A slim shaft brings the drive for a robot's tool flange through a hollow joint. Distances run from its gear end.

- 0 to 6 mm: a hardened spur gear, bore 6 mm with a flat 2.5 mm from the centre.
- 7 to 10 mm: a lip seal for a 6 mm shaft, with grease on the gear side.
- 10.5 to 15.5 and 60 to 65 mm: two 6 x 13 x 5 bearings, inner rings 8.2 mm across. Their outer rings slide in the seats, so the inner rings must stay put on the shaft.
- 66 to 82 mm: a belt pulley with a 6 mm bore and a set screw.

Between the bearings the surrounding bore is 11 mm. The shaft turns at up to 4,150 rpm with 0.27 N m at most, and reverses all day. The gear must never work loose. Quantity: 1,500 per year.

Strength is no issue: 16 x 270 / (π x 5.4³) = 9 MPa of shear at the flats. Fits and wear decide the shaft. It is turned from 42CrMo4 bar, the flats are milled, and the bearing and seal surfaces are ground.

The journals are 6.007 mm, a light press for the inner rings. Between them the shaft is 7.5 mm thick, which gives each ring a shoulder 0.75 mm high and still stays below the ring's 8.2 mm outside. The bearings go on from opposite ends. The first one crosses the lip seal's track on its way. If the track were 6.007 mm too, the bearing's ring, 0.007 mm tight, would be pressed across it and could score it lengthwise, and grease creeps out along such scores. So the stretch from 6 to 10.2 mm is ground to 5.98 mm, which the ring passes freely and the seal still grips. The gear's bore would pass it as well, but the end of the gear's flat stops the gear at 6 mm.

The gear seat is 5.92 mm. Its flat carries the torque, and the 0.08 mm of room takes retaining compound, so reversing cannot hammer the gear loose.

The pulley end is 5.96 mm, so the pulley slides on by hand. A flat over its whole length takes the set screw.

CAD program (FreeCAD, mm):

```python
"""Wrist shaft."""

import FreeCAD as App
import Part
from FreeCAD import Vector

SLIP = 0.04
BOND = 0.08
GROUND_PRESS = 0.007
SIZE_17_HEIGHT = 30
SIZE_17_PILOT_H = 5
SHAFT_REACH = {"J1": 27, "J2": 15, "J3": 15, "J4": 20, "J5": 20, "J6": 13}  # of the input, beyond the face on its side
SLEEVE_FLANGE = 3
FLAT = 0.5
J5_SEAT_Y = -62
SPUR_WIDTH = 6
BEARING_686 = (6, 13, 5, 8.2)
GEAR_BORE = 6
QUILL_SEAL_SEAT = 3.5

J5_FACE = J5_SEAT_Y - SIZE_17_HEIGHT
QUILL_START, QUILL_END = J5_SEAT_Y + SIZE_17_PILOT_H + SLEEVE_FLANGE, J5_FACE - SHAFT_REACH["J5"]


def shaft_flat(d, z0, z1):
    return Part.makeBox(4, d, z1 - z0, Vector(d / 2 - FLAT, -d / 2, z0))


def contour(steps, edge):
    """Steps as (radius, height), chamfered at both ends."""
    points = [(d / 2, z) for (d, top), (_, bottom) in zip(steps, [(0, 0), *steps]) for z in (bottom, top)]
    (r0, z0), (r1, z1) = points[0], points[-1]
    return [(r0 - edge, z0), (r0, z0 + edge), *points[1:-1], (r1, z1 - edge), (r1 - edge, z1)]


def stepped(steps, edge=0.3):
    outline = [(0, 0), *contour(steps, edge), (0, steps[-1][1])]
    points = [Vector(-r, 0, z) for r, z in outline]
    face = Part.Face(Part.makePolygon(points + points[:1]))
    return face.revolve(Vector(0, 0, 0), Vector(0, 0, 1), 360)


QUILL_LENGTH = QUILL_START - QUILL_END
WRIST_BEARINGS = (SPUR_WIDTH + 1 + QUILL_SEAL_SEAT, SPUR_WIDTH + 1 + QUILL_LENGTH - BEARING_686[2])
WRIST_JOURNAL = BEARING_686[0] + GROUND_PRESS
SEAL_TRACK = (BEARING_686[0] - SLIP / 2, WRIST_BEARINGS[0] - 0.3)  # diameter and top; the first bearing's ring passes it without scoring it
WRIST_SHAFT = [
    (GEAR_BORE - BOND, SPUR_WIDTH),
    SEAL_TRACK,
    (WRIST_JOURNAL, WRIST_BEARINGS[0] + BEARING_686[2]),
    (7.5, WRIST_BEARINGS[1]),
    (WRIST_JOURNAL, WRIST_BEARINGS[1] + BEARING_686[2]),
    (GEAR_BORE - SLIP, SPUR_WIDTH + 18 + QUILL_LENGTH),
]


def shaft_flats(steps):
    return [(0, steps[0][1]), (steps[-2][1], steps[-1][1])]


steps = WRIST_SHAFT

part = stepped(steps)
for z0, z1 in shaft_flats(steps):
    part = part.cut(shaft_flat(GEAR_BORE, z0, z1))

result = part.removeSplitter()
Part.show(result)
```
